Each finger of a robot claw is kept parallel by a pair of these links, which swing together between a fixed pivot on the claw's frame and a pivot on the finger, 31 mm apart. Both pivots are plain 3 mm shanks with 6 mm spacers or 7 mm washers against the link, the opposite finger's link turns on a pivot 10 mm away in the same plane, and when the claw stalls on a block up to 45 mm wide the pair pulls with up to 86 N; play at the pivots shows at the fingertips, so it should be small, and the yearly need is 24,000.

The link carries tension, so a narrow flat bar is enough. Even if one link took all 86 N, its 3.8 × 2 mm bar would see 86 / 7.6 = 11 MPa. Stiffness and strength are no issue. The eyes decide the shape.

They are 7 mm across, the size of the washers, and leave 2 mm of metal round the hole, about one sheet thickness. With pivots 10 mm apart, two neighbouring eyes still have 3 mm between them.

I blank the link from 2 mm 6061-T6. Both holes are then reamed to 3.05 mm in one jig, which holds their distance and keeps the play on the shanks to a few hundredths. The bar runs into the eyes over 2 mm radii. The link is symmetrical, so it can't be fitted the wrong way round.

CAD program (CadQuery, mm):

```python
"""Guide link."""

import cadquery as cq

SHEET = 2
CRANK = 31
GUIDE_BAR, GUIDE_EYE = 3.8, 3.5
PIVOT_HOLE = 3.05  # reamed, to run on a screw's plain 3 h9 shank
PIVOTS = [(0, 0), (0, CRANK)]

link = (
    cq.Workplane("XY")
    .moveTo(0, CRANK / 2)
    .rect(GUIDE_BAR, CRANK)
    .extrude(SHEET)
    .pushPoints(PIVOTS)
    .circle(GUIDE_EYE)
    .extrude(SHEET)
    .edges("|Z")
    .filter(lambda e: abs(abs(e.Center().x) - GUIDE_BAR / 2) < 0.01)
    .fillet(SHEET)
    .faces(">Z")
    .workplane(origin=(0, 0, 0))
    .pushPoints(PIVOTS)
    .hole(PIVOT_HOLE)
)

result = link
```
